A robot wrist joint needs a carrier for its encoder heads that also leads the motor drive's heat into the casting. There are three in each arm, 300 a year.

Datum: the joint's axis and the carrier's underside. The casting's bore is 73 mm from 1 mm above the datum upward, and flares below that. A 15 x 24 x 5 ball bearing sits in the middle, flush with both faces. Two read heads, 8 x 16 mm, lie back to back, one on each face, at radius 22.4 and 225°; two M2 screws 11 apart pass through the upper head and the carrier into threads in the lower head. Posts with M3 ends meet through the carrier on a 65 circle at 60°, 180° and 300°; the upper ones are 5.5 mm hexagons with 6 mm studs, and their lower ends must stand 2.5 above the datum. A heat bridge stands on top with M3 screws at (±25.5, 11.5). Cables pass the rim at 0°, 90° and 225°, in round-ended lanes 13 wide from radius 28.5 outward. It is dry inside.

Heat and a true bearing seat both point to a solid aluminium disc. I turn it from 6061, 5 mm thick like the bearing, with a 24.03 mm bore for retaining compound. The rim is 72.9 mm, so between the casting's flare and the 0.4 mm lead-in on its top edge, over 3.6 mm of height, only 0.05 mm of heat paste separates it from the casting.

At the posts I mill pockets 8 mm wide that leave 2.5 mm of floor. The 6 mm stud then reaches 3.5 mm into the lower post; through the full thickness it would reach only 1 mm. The pockets run out to the rim, so a cutter enters from the side.

Three 13 mm notches pass the cables and leave the rest of the rim for heat. The read heads share two 2.4 mm through holes. The M2 screws have 0.2 mm of play all round in these, so the holes alone don't line the heads up. Before the screws are tightened, both heads must be set on the bench against two 36.8 mm gauge discs, one on each face and both centred in the bearing, which keep the heads 0.4 mm off their 36 mm encoder rings. The bridge's M3 threads go right through.

The part in build123d (millimetres):

```python
"""Encoder carrier 17. z = 0 is the seam between the joint's two links; the carrier's underside, the brief's datum, lies at z = 89."""

import math
from dataclasses import dataclass, replace
from build123d import *

EDGE = 0.4  # lead-in on every turned edge
SUNK = 0.2
PITCH = {2: 0.4, 2.5: 0.45, 3: 0.5, 4: 0.7, 5: 0.8, 6: 1, 8: 1.25}
CLEAR = {2: 2.4, 2.5: 2.9, 3: 3.4, 4: 4.5, 5: 5.5, 6: 6.6, 8: 9}
EFFICIENCY = 0.7  # of a strain wave gear
ADAPTER_T = 5
END_PLATE_T = 7
RETAIN = 0.03
POST_SEAT_T, POST_POCKET_W, CARRIER_PLAY = 2.5, 8, 0.1  # the encoder carrier is piloted in the housing, with heat paste
CODE_W = 4  # the encoder rings' tracks; each is level with the middle of its head
READER = (8, 16, 8)  # read head: radial, across, high
READER_GAP, READER_SCREWS, READER_AT = 0.4, 11, 225
BOARD_T, CABLE_PLATE_T = 1.6, 1.5
POSTS_AT = 60
LEADS_AT = 90
NOTCH_W = 13
NOTCH_DEPTH = 8
NOTCHES_AT = (0, LEADS_AT, READER_AT)
BRIDGES = {"large": (15.5, 56, 74), "small": (11.5, 42, 60)}
BRIDGE_GAP = 2.2
TIE_H = 7.5


@dataclass(frozen=True)
class Drive:
    size: int  # strain wave gear
    ratio: int
    lasting: float  # the gear's limit for average torque
    peak: float
    speed: float
    gear_l: float
    ring_d: float  # crossed roller bearing, outside
    ring_pcd: float
    race_d: float  # between its rings, in front
    track_d: float  # of its rollers
    seam_d: float  # track of the seam's seal
    spline_d: float  # circular spline
    spline_w: float
    spline_pcd: float
    spline_pilot: float  # its spigot in the inner roller ring
    flex_d: float
    m: float  # both rings of screws
    n: int
    ring_screw: float
    spline_screw: float
    motor_d: float
    stack: float
    coil: float  # height of the end windings
    gap_d: float
    rotor_bore: float
    motor_nm: float
    kt: float  # N m an ampere, rms
    lead_d: float
    bearing: tuple  # number, bore, outside
    neck_d: float
    seal_d: float
    nose_d: float
    nose_seal_d: float
    shaft_bore: float
    tube_d: float
    tube_bore: float
    tube_seat: float  # of the output encoder's ring
    tube_bearing: tuple  # number, bore, outside, width
    rear_d: float  # the housing's bore behind the motor
    end_pcd: float
    post_pcd: float
    posts: tuple  # standoffs under carrier, board and cable plate
    brake_d: float
    brake_l: float
    brake_nm: float
    code_d: float
    board: str
    grams: tuple  # gear, motor, brake

    rated = property(lambda s: min(s.lasting, math.floor(s.motor_nm * (s.ratio + 1) * EFFICIENCY)))
    seat = property(lambda s: s.gear_l + ADAPTER_T)
    stack_z = property(lambda s: s.seat + 1.5 + s.coil)
    back = property(lambda s: s.stack_z + s.stack + s.coil + 3)
    brake_z = property(lambda s: s.back + END_PLATE_T)
    carrier_z = property(lambda s: s.brake_z + s.posts[0])
    board_z = property(lambda s: s.carrier_z + POST_SEAT_T + s.posts[1])
    guide_z = property(lambda s: s.board_z + BOARD_T + s.posts[2])
    carrier_t = property(lambda s: s.tube_bearing[3])
    carrier_top = property(lambda s: s.carrier_z + s.carrier_t)
    shaft_end = property(lambda s: s.carrier_z - (READER[2] - CODE_W) / 2)
    tube_end = property(lambda s: s.carrier_top + (READER[2] + CODE_W) / 2)
    bridge_h = property(lambda s: s.board_z - BRIDGE_GAP - s.carrier_top)
    bearing_seat = property(lambda s: s.bearing[2] + RETAIN)
    journal = property(lambda s: s.bearing[1] + (0.015 if s.size == 25 else 0.01))  # m5 and k5
    cam_d = property(lambda s: s.bearing[1] + 2)  # the wave generator's own step; its flat stays above the journal
    tube_foot = property(lambda s: s.tube_d + 1)
    tube_head = property(lambda s: s.tube_d + 7)
    harness_z = property(lambda s: s.guide_z + CABLE_PLATE_T + TIE_H)
    edge_r = property(lambda s: s.board_d / 2 - 4.5)  # where the harness comes up past the board
    tail_d = property(lambda s: s.bearing[1] - 0.5)
    code_bore = property(lambda s: s.bearing[1] - 2.5)
    plate_d = property(lambda s: s.rear_d - 1)
    board_d = property(lambda s: s.post_pcd + 8)
    brake_pcd = property(lambda s: s.brake_d - 7)
    coil_r = property(lambda s: (s.motor_d + s.gap_d) / 4)
    reader_r = property(lambda s: s.code_d / 2 + READER_GAP + READER[0] / 2)


SIZE20 = Drive(size=20, ratio=100, lasting=64, peak=107, speed=180, gear_l=29, ring_d=82, ring_pcd=76, race_d=68.5, track_d=63, seam_d=74,
               spline_d=70, spline_w=7.5, spline_pcd=62, spline_pilot=54, flex_d=51, m=3, n=12, ring_screw=30, spline_screw=20,
               motor_d=60, stack=20, coil=4.5, gap_d=43, rotor_bore=33, motor_nm=0.9, kt=0.13, lead_d=1.6,
               bearing=(6805, 25, 37), neck_d=30, seal_d=37, nose_d=22, nose_seal_d=28, shaft_bore=19,
               tube_d=18, tube_bore=14, tube_seat=17, tube_bearing=(6803, 17, 26, 5),
               rear_d=73, end_pcd=66, post_pcd=65, posts=(24, 14, 15), brake_d=57, brake_l=15, brake_nm=1.2, code_d=36,
               board="small", grams=(720, 315, 190))
SIZE17 = replace(SIZE20, size=17, ratio=80, lasting=27, peak=43, speed=360, gear_l=26.5, ring_d=80, ring_pcd=74, race_d=64, track_d=64, seam_d=70,
                 spline_d=60, spline_w=6.5, spline_pcd=54, spline_pilot=48, flex_d=43, n=8,
                 motor_d=50, stack=14, coil=4, gap_d=35, rotor_bore=26, motor_nm=0.42, kt=0.08, lead_d=1.4,
                 bearing=(6804, 20, 32), neck_d=25, seal_d=32, nose_d=18, nose_seal_d=24, shaft_bore=16,
                 tube_d=15, tube_bore=12, tube_seat=14, tube_bearing=(6802, 15, 24, 5),
                 brake_nm=0.5, grams=(560, 162, 190))


def polar(r, angle, z=0):
    return (r * math.cos(math.radians(angle)), r * math.sin(math.radians(angle)), z)


def spread(n, start=0):
    return [start + 360 * k / n for k in range(n)]


def on_circle(pcd, angles, z, under=False):
    """Places on a bolt circle; their z points out of the metal."""
    return [Pos(*polar(pcd / 2, a, z)) * Rot(180 * under, 0, 0) for a in angles]


@dataclass(frozen=True)
class Holes:
    """Like holes. A tapped one is drawn at its major diameter for the length of its thread."""
    places: list
    d: float
    depth: float
    thread: float = 0
    pitch: float = 0
    sink: tuple = (0, 0)  # counterbore: diameter, depth
    blind: bool = False
    reamed: bool = False
    countersink: float = 0

    core = property(lambda h: round(h.d - h.pitch + 0.001, 2 if h.d <= 3 else 1))
    seats = property(lambda h: [p * Pos(0, 0, -h.sink[1] - SUNK * bool(h.countersink)) for p in h.places])

    def moved(self, frame):
        return replace(self, places=[frame * p for p in self.places])


def tapped(places, m, length, blind=True, pitch=0, sink=(0, 0)):
    pitch = pitch or PITCH[m]
    return Holes(places, m, length + 2 * pitch * blind, length, pitch, sink, blind)


def clearance(places, m, depth, sink=(0, 0)):
    return Holes(places, CLEAR[m], depth, sink=sink)


def half_section(outline, frame=Location()):
    """The face that is revolved, from (diameter, z) points."""
    with BuildSketch(Plane.XZ) as section:
        Polygon(*[(d / 2, z) for d, z in outline], align=None)
    return section.sketch.moved(frame)


def turn(outline, frame=Location(), mode=Mode.ADD):
    revolve(half_section(outline, frame), Axis.Z.located(frame), mode=mode)


def sleeve(d, bore, z0, z1):
    return [(bore, z0), (d, z0), (d, z1), (bore, z1)]


def broken(outline, size=EDGE):
    """The outline with a lead-in on each square outside corner."""
    points = [Vector(d / 2, z) for d, z in outline]
    sense = sum(a.cross(b).Z for a, b in zip(points, points[1:] + points[:1]))
    out = []
    for before, p, after in zip(points[-1:] + points[:-1], points, points[1:] + points[:1]):
        a, b = p - before, after - p
        if p.X > 0 and a.cross(b).Z * sense > 0 and abs(a.dot(b)) < 1e-6 and min(a.length, b.length) > 2 * size + 0.1:
            out += [p - a.normalized() * size, p + b.normalized() * size]
        else:
            out.append(p)
    return [(round(2 * p.X, 4), round(p.Y, 4)) for p in out]


def drill(*sets):
    for h in sets:
        outline = [(0, 0.5), (h.countersink + 1 if h.countersink else h.sink[0] or h.d, 0.5)]
        if h.countersink:
            outline += [(h.d, (h.d - h.countersink) / 2)]
        if h.sink[0]:
            outline += [(h.sink[0], -h.sink[1]), (h.d, -h.sink[1])]
        if h.thread and h.blind:
            outline += [(h.d, -h.thread), (h.core, -h.thread)]
        outline += [(h.core if h.blind else h.d, -h.depth), (0, -h.depth - 0.3 * h.core * h.blind)]
        tool = revolve(half_section(outline, Rot(0, 0, 35)), Axis.Z, mode=Mode.PRIVATE)
        with Locations(*h.places):
            add(tool, mode=Mode.SUBTRACT)


def notches(slots, z=0):
    """Round-ended notches that run out to the rim: (angle, radius of the root, width)."""
    with BuildSketch(Plane.XY.offset(z)) as cuts:
        for angle, root, width in slots:
            with Locations(polar(root + 25, angle)):
                SlotOverall(50, width, rotation=angle)
    return cuts.sketch


def carrier_outline(s):
    return broken(sleeve(s.rear_d - CARRIER_PLAY, s.tube_bearing[2] + RETAIN, s.carrier_z, s.carrier_top))


def reader_places(s, z):
    return [Rot(0, 0, READER_AT) * Pos(s.reader_r, side * READER_SCREWS / 2, z) for side in (-1, 1)]


def bridge_places(s, z):
    row, span, length = BRIDGES[s.board]
    return [Pos(side * (span + length) / 4, row, z) for side in (-1, 1)]


def carrier_holes(s):
    return [clearance(on_circle(s.post_pcd, spread(3, POSTS_AT), s.carrier_z + POST_SEAT_T), 3, POST_SEAT_T), clearance(reader_places(s, s.carrier_top), 2, s.carrier_t),
            tapped(bridge_places(s, s.carrier_top), 3, s.carrier_t, blind=False)]


def post_pockets(s):
    return [(a, (s.post_pcd - POST_POCKET_W) / 2, POST_POCKET_W) for a in spread(3, POSTS_AT)]


def rim_notches(s):
    return [(a, s.board_d / 2 - NOTCH_DEPTH, NOTCH_W) for a in NOTCHES_AT]


s = SIZE17

with BuildPart() as carrier:
    turn(carrier_outline(s))
    extrude(notches(rim_notches(s), s.carrier_z), s.carrier_t, mode=Mode.SUBTRACT)
    extrude(notches(post_pockets(s), s.carrier_z + POST_SEAT_T), s.carrier_t, mode=Mode.SUBTRACT)
    drill(*carrier_holes(s))

result = carrier.part
```
